An operator panel hangs from an arm in a rectangular frame 50 mm high in section and 120 mm deep. You have its lower member, between two corner pieces 310 mm apart. Sixty a year.

Origin: centre of the member, y to the rear.
- Corner pieces: plugs 113.5 × 43.5 mm enter 16 mm at each end. An M4 thread in each lies 8 mm inside the member's end, facing the rear at mid-height.
- Two handle brackets hang below at x = ±134 mm, with M5 threads at y = −34 and −16 mm. The operator swings the whole panel by them. Their screws must go in from above.
- A terminal strip lies on top, with M4 screws at x = ±122 mm, y = 34 mm.
- A 4 mm scanner cord runs up through the member at x = −95 mm, y = 0.

A closed tube suits both the plugs and the handles' twist, so I saw 310 mm from a 120 × 50 × 3 mm rectangular tube of 6063-T6. Its inside, 114 × 44 mm, takes the plugs with 0.25 mm of play on each side. One 4.5 mm hole in the rear wall at each end, 8 mm in, takes the corner's screw.

The handle screws clamp on the lower wall alone, through 5.5 mm holes. Clamping across the hollow would squeeze the tube. Above each one, a 9.5 mm hole in the upper wall lets the 8.5 mm head and its key pass.

Three millimetres of aluminium is too thin for a good M4 thread, so the terminal strip gets 6 mm holes for blind rivet nuts. The cord goes through 16 mm holes in both walls, each with a grommet.

The part in build123d (millimetres):

```python
"""Pendant bottom."""

from build123d import *

UP = (0, 0, 1)
DOWN = (0, 0, -1)
BACK = (0, 1, 0)
SIDES = (-1, 1)
CLEAR = {4: 4.5, 5: 5.5, 6: 6.6, 8: 9, 10: 11, 12: 13.5}
COUNTERBORE = {5: 9.5, 6: 11, 8: 15, 10: 18}
RIVET_NUT_HOLE = 6
GROMMET_HOLE = 16
STRIP_SCREW_X = (-122, 122)
PENDANT_W = 410
PENDANT_D = 120
FRAME = 50
FRAME_WALL = 3
FRAME_R = 5
OPENING_W = PENDANT_W - 2 * FRAME
PLUG_SCREW = 8
HANDLE_W = 42
HANDLE_SCREW_Y = (-34, -16)
CORD_X, PENDANT_STRIP_Y = -95, 34


def flat(spots, z=0):
    """Spots of a pattern on a level face."""
    return [(x, y, z) for x, y in spots]


def facing(way, spots, frame=Location()):
    """A place at each spot whose z points along way."""
    return [frame * Plane(origin=spot, z_dir=way).location for spot in spots]


HANDLE_X = (OPENING_W - HANDLE_W) / 2
HANDLE_SCREWS = [(s * HANDLE_X, y) for s in SIDES for y in HANDLE_SCREW_Y]
CUT, HANGING = Mode.SUBTRACT, (Align.CENTER, Align.CENTER, Align.MAX)


def drilled(way, spots, d, depth):
    """Holes into a face that looks along way."""
    with Locations(*facing(way, spots)):
        Cylinder(d / 2, depth, align=HANGING, mode=CUT)


def box_section(plane, width, height, wall, radius):
    with BuildSketch(plane) as section:
        RectangleRounded(width, height, radius)
        RectangleRounded(width - 2 * wall, height - 2 * wall, radius - wall, mode=CUT)
    return section.sketch


def frame_tube(length):
    """A length of the pendant's frame along x, with a screw hole for the corner at each end."""
    with BuildPart() as tube:
        extrude(box_section(Plane.YZ, PENDANT_D, FRAME, FRAME_WALL, FRAME_R), length / 2, both=True)
        drilled(BACK, [(s * (length / 2 - PLUG_SCREW), PENDANT_D / 2, 0) for s in SIDES], CLEAR[4], FRAME_WALL)
    return tube.part


with BuildPart() as bottom:
    add(frame_tube(OPENING_W))
    drilled(DOWN, flat(HANDLE_SCREWS, -FRAME / 2), CLEAR[5], FRAME_WALL)
    drilled(UP, flat(HANDLE_SCREWS, FRAME / 2), COUNTERBORE[5], FRAME_WALL)  # the screws' heads pass the inner wall
    drilled(UP, [(x, PENDANT_STRIP_Y, FRAME / 2) for x in STRIP_SCREW_X], RIVET_NUT_HOLE, FRAME_WALL)
    drilled(UP, [(CORD_X, 0, FRAME / 2)], GROMMET_HOLE, FRAME)

result = bottom.part
```
